Dust and the odd drop of water can get in round the buttons on top of a robot. This part shields the main circuit board beneath them.

Datum: the middle of the board's rear edge, on its upper face; distances forward and up, in mm.
- Board: 124 wide, 62 deep, front corners cut by 7.
- Four 2.9 x 9.5 screws hold the board, 1.6 thick, to bosses: ±30 across and 17.5 forward; ±15 across and 53 forward. No further screws, and each must reach at least 4 into its boss.
- Plugs enter along all four edges: keep 7 clear above the board there.
- Two buttons press keys at ±13 across, 33 forward, through stems 6.2 across.
- The shell above starts at 11.6.
- No load but its own weight and the screws. 100,000 a year.

The plugs come in from every side, so walls down to the board are out. The cover is a roof on four posts, and its rim ends 7.3 mm above the board.

It shares the board's screws. They are only 9.5 mm long, so each head sits deep in a 6.2 mm well, 3.2 mm above the board. Post and board take 4.8 mm of the screw and leave 4.7 mm for the boss. The posts are 9.2 mm across, which keeps 1.5 mm of wall round the wells.

The roof has the board's outline and a short rim, 1.1 mm deep. It is 2.7 mm thick and ends 0.5 mm under the shell. Two 7.5 mm holes pass the button stems with 0.65 mm all round. A drop that runs down a stem can still get through there, and I accept that.

Clear polycarbonate lets the board be looked over with the cover on. Posts point down and wells open up, so the mould has no slides.

CAD program (CadQuery, mm):

```python
"""Board cover. It keeps dust and drips off the board, and shares its screws.
The brief's datum, the middle of the board's rear edge on its upper face, is at (0, -52, 59.1) here; forward is -y, and up is +z."""

import cadquery as cq

SIDES = (-1, 1)


def both(*points):
    """Points of the right side, and their twins on the left."""
    return [(s * x, y) for x, y in points for s in SIDES]


DRAFT = 0.6
BIG_CLEAR = 3.2
BOARD_T = 1.6
BUTTONS = both((13, -85))
BOARD, BOARD_Z, BOARD_CORNER = (-62, 62, -114, -52), 57.5, 7
BOARD_SCREWS = both((30, -69.5), (15, -105))
BOARD_TOP = BOARD_Z + BOARD_T
HOOD_Z, HOOD_SEAT = (66.4, 67.5, 70.2), BOARD_TOP + 3.2  # the board's cover: its rim, ceiling and top


def level(z):
    return cq.Workplane("XY", origin=(0, 0, z))


BOARD_OUTLINE = [
    (BOARD[0], BOARD[3]),
    (BOARD[0], BOARD[2] + BOARD_CORNER),
    (BOARD[0] + BOARD_CORNER, BOARD[2]),
    (BOARD[1] - BOARD_CORNER, BOARD[2]),
    (BOARD[1], BOARD[2] + BOARD_CORNER),
    (BOARD[1], BOARD[3]),
]

rim, ceiling, top = HOOD_Z

outline = cq.Sketch().polygon(BOARD_OUTLINE + BOARD_OUTLINE[:1]).vertices().fillet(3)
cover = level(rim).placeSketch(outline).extrude(top - rim, taper=DRAFT)

recess = (
    level(rim)
    .polyline(BOARD_OUTLINE)
    .close()
    .offset2D(-2, "intersection")
    .extrude(ceiling - rim)
    .edges("|Z")
    .fillet(1)
)
posts = level(ceiling).pushPoints(BOARD_SCREWS).circle(9.2 / 2).extrude(BOARD_TOP - ceiling, taper=DRAFT)
head_pockets = level(top).pushPoints(BOARD_SCREWS).circle(6.2 / 2).extrude(HOOD_SEAT - top, taper=DRAFT)
screw_holes = level(BOARD_TOP).pushPoints(BOARD_SCREWS).circle(BIG_CLEAR / 2).extrude(HOOD_SEAT - BOARD_TOP)
button_holes = level(ceiling).pushPoints(BUTTONS).circle(7.5 / 2).extrude(top - ceiling)

result = (
    cover.cut(recess)
    .union(posts)
    .cut(head_pockets)
    .cut(screw_holes)
    .cut(button_holes)
)
```
